- A small servo is bolted against the inside of a boat's transom, and its shaft comes out through the skin. This part closes the joint between the two.
- The servo's face is 46 x 46 mm with 5 mm corners. On its centre is a round pilot, 18 mm across, which enters an 18.5 mm hole in the skin.
- Four M4 screws come from outside, on a 32 mm square, through 4.5 mm holes.
- The skin is 3 mm plastic and flat here. The screws are tightened to 1.2 N m only.
- The shaft's centre lies about 30 mm above the loaded waterline, and the joint's lower edge only about 7, so waves and spray reach it.
- Yearly need: 60.

Water can enter by the pilot's hole and by the four screw holes. One flat gasket that surrounds all five closes every path, where an O-ring on the pilot would leave the screws open.

EPDM lasts in water and weather. It is cut by laser from 2 mm sheet, with no tool to pay for.

The outline is 45 x 45 mm with 4.5 mm corners, half a millimetre inside the servo's face all round. The centre hole is 18.5 mm, and the screw holes are 4.5 mm like those in the skin. From a screw hole to the outer edge there remain 22.5 - 16 - 2.25 = 4.25 mm.

The rubber is meant to be drawn down by a fifth, to 1.6 mm. That suits lightly tightened screws, and it lets the soft plastic skin bed evenly on the servo.

The model, in build123d:

```python
"""Drive seal."""

from build123d import *

SEAL_T = 2
DRIVE = (46, 46, 34)
DRIVE_HOLES = 32
DRIVE_PILOT_D = 18
CUT = Mode.SUBTRACT


def corners(size, inset=0):
    return [(i * (size[0] / 2 - inset), j * (size[1] / 2 - inset)) for i in (-1, 1) for j in (-1, 1)]


DRIVE_SCREWS = corners((DRIVE_HOLES, DRIVE_HOLES))

with BuildPart() as seal:
    with BuildSketch():
        RectangleRounded(DRIVE[0] - 1, DRIVE[1] - 1, 4.5)
        Circle(DRIVE_PILOT_D / 2 + 0.25, mode=CUT)
        with Locations(*DRIVE_SCREWS):
            Circle(4.5 / 2, mode=CUT)
    extrude(amount=SEAL_T)

result = seal.part
```
